**Job.** Close one end of a laminated magnet rotor, hold its sheets and magnets together, and give a place for balancing. The same part serves both ends.

**Neighbours**, from the rotor's axis:
- core of eight poles, alternately north and south, whose magnets reach 37 mm radius;
- eight 5 mm rods at 30 mm radius, at 22.5° and every 45° on, riveted over the outside with 8 mm heads;
- shaft: 26.05 h5 land at the front, which centres the core, and a 25.96 mm seat at the rear for bonding;
- knurled brass balancing plugs, 6 mm across and 3 mm long, pressed into the plate.

**Conditions.** 3,000 rpm. The rotor is pushed through an 80 mm bore at assembly. 60,000 plates a year.

The plate touches north and south poles at once, so a magnetic steel would short them. I use 304 stainless, pierced and blanked from 3 mm sheet, which matches the length of the plugs.

At 74 mm across it just covers the magnets' ends and passes the 80 mm bore with 3 mm all round. The rod holes are 5.1 mm. Eight 6 mm holes lie midway between them on the same radius. A plug there corrects imbalance without grinding, and 11.7 mm between centres leaves 4.7 mm to the rivet heads.

A pierced hole will do for a knurled plug but is too rough for a press fit on the shaft, so the bore is finished to 26 H7 on a lathe. That gives 0.02 to 0.05 mm of interference on the front land and a thin bond gap on the rear seat. A 0.5 mm chamfer on one side leads it onto the land.

CAD program (FreeCAD, mm):

```python
"""Rotor end plate."""

from math import cos, radians, sin
import FreeCAD as App
import Part
from FreeCAD import Vector

POLES = 8
ROD_D = 5
ROD_R = 30
PLATE_D, PLATE_T, BALANCE_D = 74, 3, 6
CORE_BORE_D = 26


def polar(r, angle):
    return r * cos(radians(angle)), r * sin(radians(angle))


def ring_of(r, start, count=4):
    return [polar(r, start + 360 * k / count) for k in range(count)]


POLE_PITCH = 360 / POLES
RODS = ring_of(ROD_R, POLE_PITCH / 2, POLES)
ROD_HOLE, BALANCE_HOLES = ROD_D + 0.1, ring_of(ROD_R, 90, POLES)

plate = Part.makeCylinder(PLATE_D / 2, PLATE_T)
holes = [Part.makeCylinder(ROD_HOLE / 2, PLATE_T + 2, Vector(x, y, -1)) for x, y in RODS]
holes += [Part.makeCylinder(BALANCE_D / 2, PLATE_T + 2, Vector(x, y, -1)) for x, y in BALANCE_HOLES]
holes.append(Part.makeCylinder(CORE_BORE_D / 2, PLATE_T + 2, Vector(0, 0, -1)))
plate = plate.cut(holes)

bore_rim = [
    e for e in plate.Edges
    if isinstance(e.Curve, Part.Circle)
    and abs(e.Curve.Radius - CORE_BORE_D / 2) < 1e-4
    and abs(e.CenterOfMass.z - PLATE_T) < 1e-4
]
plate = plate.makeChamfer(0.5, bore_rim)

result = plate
Part.show(result)
```
